- This is the axle of a pipe cutter's wheel. The user takes it out by hand, without tools, to change the wheel.
- Datum: outer face of the upper fork ear, z = 0, going down.
- Upper ear 0 to 4 mm, gap for the wheel's hub 4 to 11 mm, lower ear 11 to 14 mm. Both ears are bored 8 mm. The top has a 0.5 mm chamfer; the lower ear's outer edge is square.
- The wheel's bore is 8 mm.
- Load: 2 kN across the pin, none along it.
- It must latch by itself however it is turned, and come out with a push below 50 N.
- Room: 5 mm above the datum and 20 mm below. The step beside the upper end is 6 mm from the axis.
- 4,000 a year.

The load is small for an 8 mm axle: 1 kN on each shear plane gives 20 MPa. Wear under the wheel matters more, so the journal is hardened and ground to 7.95 mm.

Since nothing pushes the pin along its axis, a detent can hold it. A cross hole of 4.1 mm, 16.2 mm below the head, takes a spring and a 4 mm ball. The ball stands 1 mm proud behind the lower ear's square edge, with 0.5 mm of end play. That edge is a full circle, so the pin latches at any angle. The chamfer at the top presses the ball in on the way down.

The hole's mouth is staked to 3.55 mm to keep the ball in. Staking needs soft metal, so 42CrMo4 is induction hardened under the wheel only.

An 11 mm head, 2.5 mm high, clears the step by 0.5 mm. Below it a relief 1 mm wide lets the grinding wheel run out. The pin reaches 19.5 mm below the head, which leaves a tip to push on.

CAD program (OpenSCAD, mm):

```openscad
// Wheel pin.

$fn = 96;

EDGE = 0.5;  // chamfers
EAR_W = 15;
CATCH_Z = -6.5;
AXLE_D = 8;
AXLE_PLAY = 0.05;
AXLE_L = 19.5;
HEAD_D = 11;
HEAD_H = 2.5;
UNDERCUT_D = 7.5;  // grinding relief under the head
UNDERCUT_W = 1;
DETENT_BALL = 4;  // ball and spring behind a staked lip
DETENT_BORE = 4.1;
DETENT_MOUTH = 3.55;
DETENT_FLOOR = -2.4;
DETENT_Z = EAR_W / 2 - CATCH_Z + 2.2;
DETENT_OUT = 3;

// The head's underside lies on z = 0.
module wheel_pin_blank() {
    r = (AXLE_D - AXLE_PLAY) / 2;
    rotate_extrude()
        polygon([
            [0, HEAD_H], [HEAD_D / 2 - EDGE, HEAD_H], [HEAD_D / 2, HEAD_H - EDGE], [HEAD_D / 2, 0], [UNDERCUT_D / 2, 0],
            [UNDERCUT_D / 2, -UNDERCUT_W], [r, -UNDERCUT_W], [r, EDGE - AXLE_L], [r - EDGE, -AXLE_L], [0, -AXLE_L]
        ]);
}

// The pocket for ball and spring, along +z from the pin's axis.
module detent() {
    translate([0, 0, DETENT_FLOOR])
        cylinder(h = DETENT_OUT + EDGE - DETENT_FLOOR, d = DETENT_BORE);
    cylinder(h = AXLE_D / 2, d = DETENT_MOUTH);
    // the staked lip closes on the ball
    translate([0, 0, DETENT_OUT])
        sphere(d = DETENT_BALL);
}

difference() {
    wheel_pin_blank();
    translate([0, 0, -DETENT_Z])
        rotate([-90, 0, 0])
            detent();
}
```
